In a ball nut the balls must leave the screw's groove at one end of their circuit and re-enter at the other. This part is the upper half of their way back, beneath the nut.

Datum: the joint with the lower half, under the nut's middle. The screw's axis lies 11 mm above it, along y.

- Screw: 12 mm over its lands, with a right-hand groove of 5 mm lead for 2.381 mm balls on a 12.4 mm circle.
- The balls leave and enter on the tangents at x = 6.2, y = 8.85 and x = −6.2, y = −8.85.
- The nut has 5 mm holes there, up to the axis, and a seat 26.4 by 24.4 mm with 3 mm corners, 2.2 mm above the joint.
- M2.5 screws pass through at x = ±9, y = 0. The lower half has 1.85 mm pins at x = 7, y = −8 and opposite.
- Screw speed up to 3,000 rpm, in grease.
- 10,000 a year.

Balls strike this part at every pass, so it is acetal, which is tough and slides well. Its curved ways come straight from the mould.

The way is 2.8 mm in bore, 0.42 mm over the ball, and bends at 3 mm radius. It is split along its middle, with half of the crossing here. Walls under the bends are straightened so that the mould can open.

Two legs, 4.9 mm thick at the root and slightly tapered, fill the nut's holes with 0.1 mm of play. They stand on the tangents, so the balls go straight on instead of turning a corner. Each leg is cut away 0.2 mm clear of the screw's lands. Only a narrow scoop reaches on into the groove, 0.8 mm below the lands, and lifts the balls out.

The plate is 2.2 mm thick: 1.2 mm of it lies in the seat and 1 mm stands out below the nut. The shape repeats after half a turn, so it can't be fitted the wrong way round.

The part in CadQuery (millimetres):

```python
"""Ball return. Upper half of the nut's return, with a leg and scoop at each end of the circuit"""

import math
import cadquery as cq

SIDES = (-1, 1)
AXIS_Z = 22
SCREW_D, LEAD = 12, 5
BALL_CIRCLE_R = 6.2
NUT_TURNS = 3.5
LEG_AHEAD = 0.1  # the screw's groove carries a ball so much further along before it lets go
LEGS = [(s * BALL_CIRCLE_R, s * (NUT_TURNS * LEAD / 2 + LEG_AHEAD)) for s in SIDES]  # the balls leave and enter on the tangent
LEG_D = 5
LEG_PLAY = 0.1
RETURN_BORE, RETURN_BEND_R, RETURN_Z = 2.8, 3, 11  # RETURN_Z and AXIS_Z are heights in the whole module; this part's z = 0, the joint, lies at RETURN_Z
RETURN_W = 26
RETURN_L = 24
RETURN_T = 2.2
RETURN_R = 3
CORE_REACH = math.hypot(*LEGS[1]) - 0.3  # where the cores of the crossing and of a leg meet
RETURN_PINS = [(s * 7, -s * 8) for s in SIDES]
SCOOP_ANGLE, SCOOP_GAP = 28, 0.2  # from the tangent to a scoop's tip, and the legs' room to the screw
SCOOP_SECTION = [(5.2, 0.4), (5.5, 0.8), (6.3, 1.2)]  # radius and half width, 0.1 clear of the groove
COVER_CLEAR = 2.9
COVER_HOLES = [(s * 9, 0) for s in SIDES]
DRAFT = 0.6
PIN_D = 2


def groove_rib(section, angle):
    """A short rib that lies in the screw's groove: a section in the XZ plane, swept so many degrees about z."""
    helix = cq.Workplane(obj=cq.Wire.makeHelix(LEAD, LEAD * angle / 360, BALL_CIRCLE_R))
    return cq.Workplane("XZ").polyline(section).close().sweep(helix, isFrenet=True)


def return_plane():
    """The upright plane through both legs of the ball return; its origin lies on the way back."""
    across = cq.Vector(*LEGS[1], 0).normalized()
    return cq.Plane(origin=(0, 0, 0), xDir=across, normal=across.cross(cq.Vector(0, 0, 1)))


def return_way():
    """The balls' room on their way back: down one leg, across under the nut, up the other."""
    reach, high = math.hypot(*LEGS[1]), AXIS_Z - RETURN_Z
    path = (
        cq.Workplane(return_plane())
        .moveTo(reach, high)
        .lineTo(reach, RETURN_BEND_R)
        .tangentArcPoint((reach - RETURN_BEND_R, 0), relative=False)
        .lineTo(RETURN_BEND_R - reach, 0)
        .tangentArcPoint((-reach, RETURN_BEND_R), relative=False)
        .lineTo(-reach, high)
    )
    start = cq.Plane(origin=(*LEGS[1], high), xDir=return_plane().xDir, normal=(0, 0, 1))
    return cq.Workplane(start).circle(RETURN_BORE / 2).sweep(path)


def bend_reliefs():
    """Under the middle line of each bend the walls are straight, so that the mould draws."""
    reach = math.hypot(*LEGS[1])
    slot = (
        cq.Workplane(return_plane())
        .center(0, RETURN_BEND_R)
        .slot2D(2 * reach, 2 * RETURN_BEND_R)
        .extrude(RETURN_BORE, both=True)
    )
    return (
        cq.Workplane(return_plane())
        .center(0, RETURN_BEND_R / 2)
        .rect(2 * CORE_REACH, RETURN_BEND_R)
        .extrude((RETURN_BORE + LEG_PLAY) / 2, both=True)
        .cut(slot)
    )


def return_leg():
    """The leg on +x, clear of the screw's lands; its scoop reaches into the groove and lifts the balls out."""
    (x, y), axis = LEGS[1], AXIS_Z - RETURN_Z
    post = (
        cq.Workplane("XY", origin=(x, y, RETURN_T))
        .circle((LEG_D - LEG_PLAY) / 2)
        .extrude(axis - RETURN_T - LEG_PLAY, taper=DRAFT)
    )
    section = [(r, -w) for r, w in SCOOP_SECTION] + SCOOP_SECTION[::-1]
    rib = (
        groove_rib(section, 90 - SCOOP_ANGLE)
        .rotate((0, 0, 0), (0, 0, 1), SCOOP_ANGLE)
        .rotate((0, 0, 0), (1, 0, 0), -90)
        .translate((0, y + LEAD * SCOOP_ANGLE / 360, axis))
    )
    room = (
        cq.Workplane("XZ", origin=(0, 0, axis))
        .circle(SCREW_D / 2 + SCOOP_GAP)
        .extrude(RETURN_L, both=True)
        .cut(rib)
    )
    return post.cut(room)


leg = return_leg()
result = (
    cq.Workplane("XY")
    .rect(RETURN_W, RETURN_L)
    .extrude(RETURN_T)
    .edges("|Z")
    .fillet(RETURN_R)
    .cut(cq.Workplane("XY").pushPoints(COVER_HOLES).circle(COVER_CLEAR / 2).extrude(RETURN_T))
    .cut(cq.Workplane("XY").pushPoints(RETURN_PINS).circle(PIN_D / 2).extrude(RETURN_T))
    .union(leg)
    .union(leg.rotate((0, 0, 0), (0, 0, 1), 180))
    .cut(return_way())
    .cut(bend_reliefs())
)
```
